One side of a combat robot's spinning drum hangs on this piece, which holds the drum's 28 mm outrunner 37.3 mm above a 1.5 mm metal floor and passes on its blows; 400 are needed a year, at 10 g or less. From the drum's axis, the motor's M3 threads, which run right through its 3.2 mm base and end 2.8 mm short of the windings, lie in a cross 16 by 19 mm turned by 12°, round a 6 mm shaft circlip that stands 0.6 mm out of its face, and 4-40 × 3/8 in screws come up through the floor 5 mm ahead and 9.5 mm behind. The slot it stands in allows 6.7 mm of thickness, a steel strip lies 11.9 mm ahead of the axis and 26 mm below it, and the motor's three leads run down the inner side and must never touch the drum.

In aluminium this shape would weigh about 21 g; in HDPE it is about 8 g, and it gives under a blow instead of staying bent. It is milled from 6.35 mm plate, since 400 a year do not repay a mould.

The top is a 15 mm radius round the axis. The front edge leans back toward a foot that starts 10 mm ahead of the axis, which clears the steel strip. The rear edge is straight.

Four counterbores leave 4.7 mm of plastic under the motor screws. M3 × 8 screws then reach 3.3 mm, the full depth of the motor's thread, and their heads lie flush. A 6.5 mm hole clears the circlip.

The foot screws run 8 mm deep in threads cut straight into the plastic, nearly three diameters, because it is soft. A 3.2 mm hole low at the rear takes a cable tie that holds the leads flat on the face.

CAD program (OpenSCAD, mm):

```openscad
// Motor upright.

$fn = 96;

UNC_4 = 2.84;
CLEAR_M3 = 3.2;
TAP_DRILL_4 = 2.25;
DRILL_POINT = 118;
SHEET = 1.5;
DRUM_Z = 38.8;
UPRIGHT_T = 6.35;
UPRIGHT_R = 15;
UPRIGHT_TOE = 10;  // the foot's front end, ahead of the drum's axis
FOOT_SCREWS = [-5, 9.5];  // from the drum's axis
FOOT_THREAD = 9.5;  // depths
FOOT_DRILL = 12;
TIE_HOLE = [9.5, -21];  // behind and below the drum's axis, for the tie that keeps the leads out of the drum
MOTOR_CLOCK = 12;
MOTOR_SCREWS = [[8, 0], [-8, 0], [0, 9.5], [0, -9.5]];  // the 16 x 19 cross of a 28 mm outrunner
MOTOR_GRIP = 4.7;  // the plastic under the heads, which lie flush
MOTOR_HEAD_BORE = 7.2;
MOTOR_RELIEF = 6.5;

UPRIGHT_H = DRUM_Z - SHEET;
eps = 0.01;

// A blind tapped hole, down from z = 0.
module tapped(thread_d, thread_depth, drill_d, drill_depth) {
    rotate_extrude()
        polygon([
            [0, eps],
            [0, -drill_depth - drill_d / 2 / tan(DRILL_POINT / 2)],
            [drill_d / 2, -drill_depth],
            [drill_d / 2, -thread_depth],
            [thread_d / 2, -thread_depth],
            [thread_d / 2, eps]
        ]);
}

// About the drum's axis, x to the rear and y up.
module upright_blank() {
    difference() {
        linear_extrude(UPRIGHT_T)
            difference() {
                hull() {
                    circle(UPRIGHT_R);
                    polygon([[-UPRIGHT_TOE, -UPRIGHT_H], [UPRIGHT_R, -UPRIGHT_H], [UPRIGHT_R, 0]]);
                }
                translate(TIE_HOLE)
                    circle(d = CLEAR_M3);
            }
        for (x = FOOT_SCREWS)
            translate([x, -UPRIGHT_H, UPRIGHT_T / 2])
                rotate([90, 0, 0])
                    tapped(UNC_4, FOOT_THREAD, TAP_DRILL_4, FOOT_DRILL);
    }
}

module upright() {
    difference() {
        upright_blank();
        translate([0, 0, -eps])
            cylinder(d = MOTOR_RELIEF, h = UPRIGHT_T + 2 * eps);  // for the shaft's circlip
        rotate(MOTOR_CLOCK)
            for (p = MOTOR_SCREWS)
                translate(p) {
                    translate([0, 0, -eps])
                        cylinder(d = CLEAR_M3, h = UPRIGHT_T + 2 * eps);
                    translate([0, 0, MOTOR_GRIP])
                        cylinder(d = MOTOR_HEAD_BORE, h = UPRIGHT_T - MOTOR_GRIP + eps);
                }
    }
}

upright();
```
